- The driven disc of a two-disc track sprocket; it takes torque from the hub and passes it to the track and to its partner disc.
- Datum: the sprocket's axis.
- Hub: 10 mm across with one flat, 4 mm from the axis.
- Partner disc: held by three hexagon spacers with M3 threads, 4.7 mm across flats, on a radius of 10 mm. The teeth of both must be in phase.
- Track: 7.9 mm pitch, 20 links to a turn. The teeth push on round hinge knuckles of 1.4 mm radius, concentric with the pins. The space for the disc is 3.7 mm wide.
- The tread stands 3.9 mm outside the pins; teeth must not reach the floor.
- Torque 0.34 N m, reversing.
- 4,000 a year, with little money for tools.

Twenty links of 7.9 mm put the pins on a radius of 25.25 mm. Each tooth gap is a round seat of 1.55 mm radius centred on a pin, 0.15 mm larger than the knuckle, so the links drop in and out freely. The straight flanks end in round tips at 27.4 mm, which is 1.4 mm short of the tread's top on the flat run.

At 4,000 a year the laser cuts this outline without a die. A 2 mm sheet leaves room for side play in the 3.7 mm space.

The centre is a D hole with 0.1 mm play on the hub, so torque goes through the flat. Three 3.2 mm holes take the spacers' screws. A 3 mm hole where one spoke meets the rim lines this disc up with its partner, which brings the teeth into phase. Three curved windows save weight and leave a rim of about 5 mm under the teeth. The disc is tumbled and anodised.

The part in FreeCAD (millimetres):

```python
"""Inner toothed disc."""

import math
import FreeCAD as App
import Part
from FreeCAD import Vector


def polar(r, degrees):
    return Vector(r * math.cos(math.radians(degrees)), r * math.sin(math.radians(degrees)), 0)


PITCH = 7.9
TEETH = 20
TOOTH_ANGLE = 360 / TEETH
PITCH_R = PITCH / 2 / math.sin(math.radians(TOOTH_ANGLE / 2))
DISC_T = 2
SPOKE_R, RIM_R, SPOKE_GAP, SPOKE_FILLET = 11.3, 18.5, 70, 1
SPROCKET_SCREW_R = 10
SPROCKET_MARK_R = 18.5
MARK_D = 3
DISC_HOLE_D = 3.2
TIP_R, SEAT_R, FLANK_ANGLE = 27.4, 1.55, 40
HUB_D = 10
HUB_FLAT = 4
HUB_PLAY, HUB_ANGLE = 0.1, -60

ORIGIN, Z_AXIS = Vector(0, 0, 0), Vector(0, 0, 1)


def upright_edges(shape):
    """The edges that run through the thickness of the disc."""
    return [e for e in shape.Edges if abs(e.CenterOfMass.z - DISC_T / 2) < 1e-6]


def disc_openings(screw_r, mark_r):
    """Three curved windows, three screw holes, and the hole by which two discs are lined up."""
    half = SPOKE_GAP / 2
    outline = Part.Wire([
        Part.Arc(polar(RIM_R, -half), polar(RIM_R, 0), polar(RIM_R, half)).toShape(),
        Part.LineSegment(polar(RIM_R, half), polar(SPOKE_R, half)).toShape(),
        Part.Arc(polar(SPOKE_R, half), polar(SPOKE_R, 0), polar(SPOKE_R, -half)).toShape(),
        Part.LineSegment(polar(SPOKE_R, -half), polar(RIM_R, -half)).toShape(),
    ])
    window = Part.Face(outline).extrude(Vector(0, 0, DISC_T))
    window = window.makeFillet(SPOKE_FILLET, upright_edges(window))

    openings = [window.rotated(ORIGIN, Z_AXIS, 60 + k * 120) for k in range(3)]
    openings += [Part.makeCylinder(DISC_HOLE_D / 2, DISC_T, polar(screw_r, k * 120)) for k in range(3)]
    openings.append(Part.makeCylinder(MARK_D / 2, DISC_T, Vector(mark_r, 0, 0)))
    return openings


def tooth_corners():
    """The outline of a toothed disc as (point, radius): a round seat for each knuckle, straight flanks and round tips."""
    half_gap, half_tip = math.radians(FLANK_ANGLE), math.radians(FLANK_ANGLE - TOOTH_ANGLE / 2)
    root = PITCH_R - SEAT_R / math.sin(half_gap)
    tip = root * math.sin(half_gap) / math.sin(half_tip)
    tip_round = (tip - TIP_R) / (1 / math.sin(half_tip) - 1)
    return [(polar(r, (k + turn) * TOOTH_ANGLE), radius) for k in range(TEETH) for r, turn, radius in ((root, 0, SEAT_R), (tip, 0.5, tip_round))]


def toothed_disc(centre_hole):
    corners, openings = tooth_corners(), disc_openings(SPROCKET_SCREW_R, SPROCKET_MARK_R)
    points = [c[0] for c in corners]
    disc = Part.Face(Part.makePolygon(points + points[:1])).extrude(Vector(0, 0, DISC_T))
    tips = [e for e in upright_edges(disc) if math.hypot(e.CenterOfMass.x, e.CenterOfMass.y) > TIP_R]
    disc = disc.makeFillet(corners[1][1], tips)
    seats = [e for e in upright_edges(disc) if math.hypot(e.CenterOfMass.x, e.CenterOfMass.y) < PITCH_R - SEAT_R]
    disc = disc.makeFillet(SEAT_R, seats)
    return disc.cut(openings + [centre_hole])


hub_r, flat = HUB_D / 2 + HUB_PLAY, HUB_FLAT + HUB_PLAY
half_chord = math.sqrt(hub_r**2 - flat**2)
d_outline = Part.Wire([
    Part.Arc(Vector(flat, half_chord, 0), Vector(-hub_r, 0, 0), Vector(flat, -half_chord, 0)).toShape(),
    Part.LineSegment(Vector(flat, -half_chord, 0), Vector(flat, half_chord, 0)).toShape(),
])
d_hole = Part.Face(d_outline).extrude(Vector(0, 0, DISC_T)).rotated(ORIGIN, Z_AXIS, HUB_ANGLE)

result = toothed_disc(d_hole)
Part.show(result)
```
